Between a dispensing pump's wet housing and its bearing housing we need a body that holds the shaft seals. Heights start at the pump housing's upper face.

Below, the pump housing has a recess 32 mm wide and 3 deep. Above, the bearing housing's face is at 16.5 mm, with a 32 mm bore; a retaining ring in it starts at 23.8 mm. Both neighbours are 55 mm round with side flats 46 mm apart. Four M4 screws pass from one to the other at x ±9.93, y ±21.3.

Inside stand, from −2.5 mm up, a seal 14 × 24 × 7, a 2.5 mm washer, an 8 mm spacer and a second such seal. The spacer's groove is centred at 11 mm. The room there must be filled and flushed through two openings at the front, 45° either side.

Product at 20 bar presses from below. We make 300 a year.

Product touches the lower end, so this is 316, turned from bar, then milled and drilled.

Two 31.96 mm pilots centre it on both neighbours. The lower one stops 0.1 mm short of its recess's floor, so only the flanges' faces bear. The upper one ends at 23.5 mm, just below the retaining ring.

The 24 mm bore runs up to 22 mm and ends under a lip 1.5 mm thick with a 17 mm hole. The lip carries the seal stack: 2 × 298 mm² = 597 N, or 5 MPa of shear. At the lower end a 27 mm gland holds a 25 × 1 O-ring squeezed to 0.8 mm. Pressure inside it parts the joint with 1,145 N, or 286 N for each M4.

The two M5 ports sit on small flats at 11 mm height, level with the spacer's groove. Each has a gland for an O-ring under its screw's head. About 3 mm of steel remains between port thread and screw hole.

The part in CadQuery (millimetres):

```python
"""Seal housing."""

from math import cos, dist, radians, sin
import cadquery as cq

z_seal_housing = 183.5
z_bearing_housing = 200
edge = 0.3
lead_in = 0.5
pilot_play = 0.04  # comes off every round spigot
corners = [(1, 1), (-1, 1), (-1, -1), (1, -1)]
clearance_hole = {1.6: 1.8, 2: 2.2, 3: 3.4, 4: 4.5}
coarse_pitch = {1.6: 0.35, 2: 0.4, 3: 0.5, 4: 0.7, 5: 0.8, 6: 1}
bearing_d = 32
body_d, body_flats = 55, 46
stack_circle = 47
stack_angle = 25
stack_screws = [(x * stack_circle / 2 * sin(radians(stack_angle)), y * stack_circle / 2 * cos(radians(stack_angle))) for x, y in corners]
lower_pilot, upper_pilot, pilot_end_play = 3, 7, 0.1  # only the flanges' faces bear
seal_d = 24
seal_width = 7
backing_width = 2.5
lantern_width = 8
lantern_bore = 17
seal_end_play = 0.5
face_gland_d, face_gland = 27, 0.8  # O-ring 25 x 1
z_ports, port_angles, port_flat, port_thread = 194.5, (225, 315), 27, 9.5  # two M5 flushing ports
port_gland_d = 7.4  # O-rings 5 x 1


def outline(*points):
    """Half section of a turned piece as (radius, z), from corners (diameter, z) or (diameter, z, chamfer)."""
    plain, result = [(p[0] / 2, p[1]) for p in points], []
    for k, point in enumerate(points):
        here = plain[k]
        if len(point) == 2:
            result.append(here)
            continue
        for other in (plain[k - 1], plain[(k + 1) % len(plain)]):
            result.append(tuple(a + (b - a) * point[2] / dist(here, other) for a, b in zip(here, other)))
    return result


def radial(angle, radius, z):
    """A place on a radius, its own z pointing outward."""
    x, y = cos(radians(angle)), sin(radians(angle))
    return cq.Plane(origin=(radius * x, radius * y, z), xDir=(0, 0, -1), normal=(x, y, 0))


seal_housing_length = z_bearing_housing - z_seal_housing
seal_stack = seal_end_play + 2 * seal_width + backing_width + lantern_width
seal_housing_outline = outline(
    (face_gland_d, pilot_end_play - lower_pilot), (bearing_d - pilot_play, pilot_end_play - lower_pilot, lead_in), (bearing_d - pilot_play, 0), (body_d, 0, edge),
    (body_d, seal_housing_length, edge), (bearing_d - pilot_play, seal_housing_length), (bearing_d - pilot_play, seal_housing_length + upper_pilot, lead_in),
    (lantern_bore, seal_housing_length + upper_pilot), (lantern_bore, seal_stack - lower_pilot), (seal_d, seal_stack - lower_pilot),
    (seal_d, face_gland - lower_pilot, edge), (face_gland_d, face_gland - lower_pilot))

piece = (
    cq.Workplane("XZ")
    .polyline(seal_housing_outline)
    .close()
    .revolve(360, (0, 0, 0), (0, 1, 0))
    .intersect(cq.Workplane("XY").box(body_flats, 2 * body_d, 2 * body_d))
    .cut(cq.Workplane("XY").pushPoints(stack_screws).circle(clearance_hole[4] / 2).extrude(seal_housing_length))
)

for angle in port_angles:
    port = radial(angle, port_flat, z_ports - z_seal_housing)
    piece = (
        piece.cut(cq.Workplane(port).rect(body_d, body_d).extrude(1))
        .copyWorkplane(cq.Workplane(port))
        .pushPoints([(0, 0)])
        .cboreHole(5, port_gland_d, face_gland, port_thread)  # M5
        .pushPoints([(0, 0)])
        .hole(5 - coarse_pitch[5], port_flat - lantern_bore / 2)
    )

result = piece
```
